Behind the ball pocket of a table-top robot, the upper and lower decks need a spacer that runs across the machine and clamps them together. Take the robot's centre line as zero.

Both decks are 2 mm thick and their facing surfaces are 35 mm apart. Each has two slots, 10.3 mm long and 3.3 mm wide, centred 25 mm to either side, and a clearance hole at zero for an M3 × 12 screw with a nylon locking patch, driven from outside. The M3 nuts are 5.5 mm across flats and 2.4 mm thick. Once the circuit boards are in, only 4.2 mm is free behind a 3 mm wall, so no spanner fits there. The side walls' inner faces are 49 mm from zero, and motor leads pass near them.

A hand may press on the top deck with 50 N; assume that all of it arrives here. The robot is used indoors and is rebuilt often. Yearly need: 2,000.

No spanner fits behind the wall, so I let the wall itself hold the nuts. I cut a cross-shaped slot into the middle of each long edge. Its 5.6 × 2.7 mm window grips the nut's flats, and an 11.5 mm deep channel takes the 10 mm of screw that passes the deck. The nut's corners stand only about 1.7 mm proud of each face.

The piece is laser-cut from extruded acrylic, nominally 3 mm and gauged at 2.9 to 3.2 mm to suit the 3.3 mm slots. Two 10 mm tabs on each edge locate the decks, and 0.3 mm chamfers help them in.

At 75 mm long, the wall extends 7.5 mm beyond each tab and ends 11.5 mm short of each side wall's inner face, clear of the leads. About 50 mm of edge bears on each deck, so 50 N gives only 50/(50 × 3) = 0.3 MPa. The tabs and the trapped nuts set the shape, not strength.

The model, in OpenSCAD:

```openscad
// Cross wall.

$fn = 96;

RIGHT = -1;
LEFT = 1;
SIDES = [RIGHT, LEFT];
DECK_T = 2;
WALL_T = 3;
WALL_H = 35;
CROSS_L = 75;
CROSS_TABS = [-25, 25];
TAB_L = 10;
TAB_LEAD = 0.3;
NUT_H = 2.4;
// nut slots in the walls
CHANNEL_W = 3.3;
CHANNEL_L = 11.5;
NUT_SEAT = 3.3;
NUT_PLAY = 0.3;
NUT_WINDOW = 5.6;  // close on the flats of an ISO 4032 M3 nut, which it holds against the screw's locking patch
eps = 0.01;

// A wall with its tabs on the upper and the lower edge, and there a cross-shaped nut slot for a screw.
module wall_sketch(start, end, tabs, screw) {
    edge = WALL_H / 2;
    tab_h = WALL_H + 2 * DECK_T;
    difference() {
        union() {
            translate([(start + end) / 2, 0])
                square([end - start, WALL_H], center = true);
            for (x = tabs)
                translate([x, 0])
                    hull() {
                        square([TAB_L, tab_h - 2 * TAB_LEAD], center = true);
                        square([TAB_L - 2 * TAB_LEAD, tab_h], center = true);
                    }
        }
        for (way = SIDES) {
            translate([screw, way * (edge - (CHANNEL_L - eps) / 2)])
                square([CHANNEL_W, CHANNEL_L + eps], center = true);
            translate([screw, way * (edge - NUT_SEAT - (NUT_H + NUT_PLAY) / 2)])
                square([NUT_WINDOW, NUT_H + NUT_PLAY], center = true);
        }
    }
}

linear_extrude(WALL_T)
    wall_sketch(-CROSS_L / 2, CROSS_L / 2, CROSS_TABS, 0);
```
